A flat supply lead, 7.2 × 1.8 mm with a PVC jacket, leaves an aluminium housing straight down through its floor. It needs protection from the edge and must not slide through when pulled.

Measure from the housing's open end and the floor's outer face. The floor is 2 mm thick. Its slot is 6 wide, open at the end, and closes in a half circle at 15. Outside, a recess 0.8 deep runs 1.5 beyond the slot all round; nothing may stand proud of the outer face.

The lead's centre is 8 from the end, its wide side along the slot, and its jacket is stripped from 6.5 above the outer face. An end cap closes the slot, and its spigot reaches 2 into the housing just above the floor. The lead is fitted and removed together with this part. Indoor use, 1,000 a year.

I mould TPE directly onto the lead. It must be a grade that bonds to the PVC jacket, such as a soft TPU; common styrene grades don't, and the smooth lead could slide in them. Once bonded, the lead cannot slide, and there is no slit to thread.

The shape is a groove between two flanges. The outer flange is 0.8 mm thick and fills the housing's recess, so it lies flush. The neck is 6 mm wide and leaves 2.1 mm of rubber on each flat side of the lead. The inner flange is 9 mm wide and 3 mm thick, and overlaps the slot by 1.5 mm on each side. Between the flanges, the groove grips the 1.2 mm of floor left under the recess.

The part slides in from the open end, and the cap then traps it. The inner flange starts 2.5 mm from that end and so clears the cap's 2 mm spigot by 0.5 mm. Its top is 5 mm above the outer face, so it holds jacket and not the loose cores.

CAD program (FreeCAD, mm):

```python
"""Grommet. Moulded on the lead."""

import FreeCAD as App
import Part
from FreeCAD import Vector

SOLE_Z = 0.5
EDGE = 0.5
CAP_T = 10
HOUSING_WALL = 2
SPIGOT_H = 2
LEAD_T, LEAD_END_Z = 1.8, -4  # its run to the machine is left off
LEAD_CORES, LEAD_Y, LEAD_SPLIT_Z = 4, 18, 7
NOTCH_W, NOTCH_L, LIP, LIP_T, GROMMET_TOP = 6, 15, 1.5, 0.8, 5.5


def notch(grow, z, end=0.0, start=0.0):
    """The round-ended notch for the grommet, seen from above; end is the y of the housing's end."""
    r = NOTCH_W / 2 + grow
    y0 = end + start
    y1 = end + NOTCH_L - NOTCH_W / 2
    a, b = Vector(-r, y0, z), Vector(r, y0, z)
    c, d = Vector(r, y1, z), Vector(-r, y1, z)
    return Part.Face(Part.Wire([
        Part.LineSegment(a, b).toShape(),
        Part.LineSegment(b, c).toShape(),
        Part.Arc(c, Vector(0, y1 + r, z), d).toShape(),
        Part.LineSegment(d, a).toShape(),
    ]))


def grommet_body():
    """Its groove takes the housing's wall, and it lies flush outside; its origin is on the lead's axis, 0.5 below the floor's outer face, and the housing's open end is at y = -8."""
    end = CAP_T - LEAD_Y
    outer_lip = notch(LIP, SOLE_Z, end).extrude(Vector(0, 0, LIP_T))
    neck = notch(0, SOLE_Z, end).extrude(Vector(0, 0, HOUSING_WALL))
    inner_lip = notch(LIP, SOLE_Z + HOUSING_WALL, end, SPIGOT_H + EDGE).extrude(
        Vector(0, 0, GROMMET_TOP - SOLE_Z - HOUSING_WALL))
    return outer_lip.multiFuse([neck, inner_lip]).removeSplitter()


def make_supply_lead():
    r = LEAD_T / 2
    y = LEAD_CORES * LEAD_T / 2 - r
    z = LEAD_END_Z
    a, b = Vector(r, -y, z), Vector(r, y, z)
    c, d = Vector(-r, y, z), Vector(-r, -y, z)
    profile = Part.Wire([
        Part.LineSegment(a, b).toShape(),
        Part.Arc(b, Vector(0, y + r, z), c).toShape(),
        Part.LineSegment(c, d).toShape(),
        Part.Arc(d, Vector(0, -y - r, z), a).toShape(),
    ])
    return Part.Face(profile).extrude(Vector(0, 0, LEAD_SPLIT_Z - LEAD_END_Z))


result = grommet_body().cut(make_supply_lead()).removeSplitter()
Part.show(result)
```
